Job: the inner part of a drone's arm, between the hub and a folding joint. Distances are from the tube's inner end.

- Two hub saddles with a 40 mm bore grip it at 0 to 10 mm and at 52 to 62 mm.
- A 4 mm key screw from below, at 5 mm, stops it twisting.
- The joint's fitting, bored 40.3 mm for a bonded tube, covers it from 292 to 338 mm, where the tube ends. Two 4 mm rivets enter from the sides at 301 mm. Two 3 mm rivets for a spring enter from below at 315 and 321.5 mm.
- A rotor lifts with up to 240 N at 995 mm.
- A bundle of leads, 12 mm thick, runs through it in waves of 11 mm to either side.
- Outdoors, in rain. 1,200 a year.

Bending is greatest where the tube leaves the outer saddle: 240 N x 933 mm = 224 N m. A 40 x 1.5 mm tube has a section modulus of 1,683 mm³, so the stress is 133 MPa.

The two spring rivets decide the alloy. They sit underneath, on the side that lift puts in tension. There the plain stress is 97 MPa, and a hole can triple it to about 290 MPa if the fitting takes no share. That is more than 6061-T6 stands, but well below the 500 MPa of 7075-T6.

The other holes lie where they do little harm: the 4.1 mm rivet holes at the sides, near the neutral axis, and the key hole at the inner end, where there is almost no bending. Stock tube is sawn to 338 mm, drilled and anodised. The 37 mm bore has room for the waves of the leads.

The model, in build123d:

```python
"""Inner tube."""

from build123d import *

FOLD_R = 438
TUBE_D, TUBE_WALL = 40, 1.5
KEY_D = 4  # screws whose tips stand in a hole of the tube and keep it from twisting
ROOT_STATIONS = (85, 137)
ROOT_T = 10
ROOT_FROM = ROOT_STATIONS[0] - ROOT_T / 2
ROOT_KEY_R = ROOT_STATIONS[0]  # the tube is keyed at its inner end, where it carries no bending
FIXED_END = -66
MOVING_END = 80
FIXED_SEAT = -20
COLLAR_W = 18
COLLAR_X = (FIXED_END + COLLAR_W / 2, MOVING_END - COLLAR_W / 2)
CATCH_RIVETS = (-43, -36.5)
CATCH_HOLE = 3.1
INNER_LENGTH = FOLD_R + FIXED_SEAT - ROOT_FROM
Y_UP = Rot(-90, 0, 0)


def drilled(places, d, depth=None):
    with Locations(*places):
        Hole(d / 2, depth)


def tube(d, wall, length):
    with BuildSketch(Plane.YZ) as ring:
        Circle(d / 2)
        Circle(d / 2 - wall, mode=Mode.SUBTRACT)
    return ring.sketch, length


with BuildPart() as arm:
    extrude(*tube(TUBE_D, TUBE_WALL, INNER_LENGTH))
    drilled([Pos(ROOT_KEY_R - ROOT_FROM, 0, -TUBE_D / 2)], KEY_D + 0.1, 4)
    drilled([Pos(FOLD_R + COLLAR_X[0] - ROOT_FROM, 0, 0) * Y_UP], 4.1, TUBE_D)
    drilled([Pos(FOLD_R + x - ROOT_FROM, 0, -TUBE_D / 2) for x in CATCH_RIVETS], CATCH_HOLE, 4)

result = arm.part
```
